Two keys share one pill-shaped opening on top of a robot vacuum, and each presses a switch under it. One design must serve for both, turned half round.

Measure from the middle of the opening, at the level of its frame's top face. The opening is 51.9 × 18.7 mm there and widens by 1° a side down to the frame's foot, 7.5 mm below. Under the foot there is room for 60 × 27 mm. The switches' buttons are 3.5 mm across and stand 13 mm to each side along the pill. Their tops are 8.4 mm down and travel 0.4 mm. The switches' bodies, 6 mm square, begin 9.8 mm down.

A key must not fall out, rattle or hold its switch pressed at any tolerance. A hard thumb gives 30 N. Dry room, damp fingers. 120,000 a year.

Each key is half of the pill, moulded in ABS. Its sides have 1° of draft like the opening, so the gap is an even 0.23 mm from foot to face. With the stem on the button, the top lies 0.1 mm below the frame. The straight sides of the two keys stand 0.2 mm apart at their foot.

A flange 1.1 mm thick reaches about 1 mm under the frame and keeps the key in. With the stem on the button, it sits 0.25 mm below the frame's foot. This play lets the key ride up, so tolerances don't press the switch. But if only the key's weight took the play up, it would rattle when the robot shakes. So the designer of the switches' board is asked for two pads of soft foam per key, 4 × 10 mm and 5.5 mm high. They are stuck on the board, 13.4 mm down, under the flange, with their middles 9 mm to each side of the switch's middle. Squeezed by 5.5 - 4.8 = 0.7 mm, they hold the key up against the frame and 0.25 mm off the button; its top then stands 0.15 mm above the frame.

The key is hollow, with walls of 1.4 to 1.5 mm and a 1.7 mm roof, so the face doesn't sink beside the stem. The stem is a cross of two ribs, 2.8 mm wide and 1 mm thick at the root. A solid stem of 2.8 mm would be thicker than the roof that it stands on, and the face would sink over it. With 1° of draft the cross's tip has 3.4 mm², and at 30 N it carries 30/3.4 = 9 MPa, which ABS bears easily. At full travel the flange is still 0.5 mm above the switch's body.

The part in CadQuery (millimetres):

```python
"""Key. The left half of the pill; turned round it is the right one.
The pill lies along Y, with its middle at X = Y = 0. Z counts up from the floor under the robot: the frame's top face is at 76."""

import cadquery as cq

WALL = 3.0  # the deck, which lies under the robot's top plate
DRAFT = 1.0
COVE = 1  # radius of the inside corners between walls
BOARD_T = 1.6
HEIGHT = 76
PLATE_T = 3
DECK_TOP = HEIGHT - PLATE_T
DECK = DECK_TOP - WALL  # the deck's underside
KEYS = (51.4, 18.2)
KEY_Y = 13
KEY_BOARD_Z = 61

BEZEL_FOOT = DECK - 1.5
KEY_STEM_Z = KEY_BOARD_Z + BOARD_T + 5  # on the switch's button
KEY_FLANGE = BEZEL_FOOT - 0.25  # with play, so that no tolerance presses the switch; foam on the board takes it up
ARC_Y = (KEYS[0] - KEYS[1]) / 2  # centre of the pill's round end


def half(grow, gap, z):
    r = KEYS[1] / 2 + grow
    return (
        cq.Workplane("XY", origin=(0, 0, z))
        .moveTo(-r, gap)
        .lineTo(r, gap)
        .lineTo(r, ARC_Y)
        .threePointArc((0, ARC_Y + r), (-r, ARC_Y))
        .close()
    )


# the room inside, with rounded corners and a coved ceiling
r = KEYS[1] / 2 - 1.3
gap = 1.5
corner = 2 * COVE
room = (
    cq.Workplane("XY", origin=(0, 0, KEY_FLANGE - 1.1))
    .moveTo(-r + corner, gap)
    .lineTo(r - corner, gap)
    .tangentArcPoint((r, gap + corner), relative=False)
    .lineTo(r, ARC_Y)
    .threePointArc((0, ARC_Y + r), (-r, ARC_Y))
    .lineTo(-r, gap + corner)
    .tangentArcPoint((-r + corner, gap), relative=False)
    .close()
    .extrude(HEIGHT - 1.8 - (KEY_FLANGE - 1.1), taper=DRAFT)
    .faces(">Z")
    .edges()
    .fillet(0.8)
)

key = (
    half(0.15, 0.1, KEY_FLANGE)
    .extrude(HEIGHT - 0.1 - KEY_FLANGE, taper=DRAFT)
    .faces(">Z")
    .edges()
    .chamfer(0.3)
)
key = key.union(half(1.4, 0.1, KEY_FLANGE - 1.1).extrude(1.1))
key = key.cut(room)
for x, y in ((1.4, 0.5), (0.5, 1.4)):  # the stem is a cross, so that the face doesn't sink over it
    key = key.union(
        cq.Workplane("XY", origin=(0, KEY_Y, HEIGHT - 1.8))
        .rect(2 * x, 2 * y)
        .extrude(KEY_STEM_Z - (HEIGHT - 1.8), taper=DRAFT)
    )

result = key
```
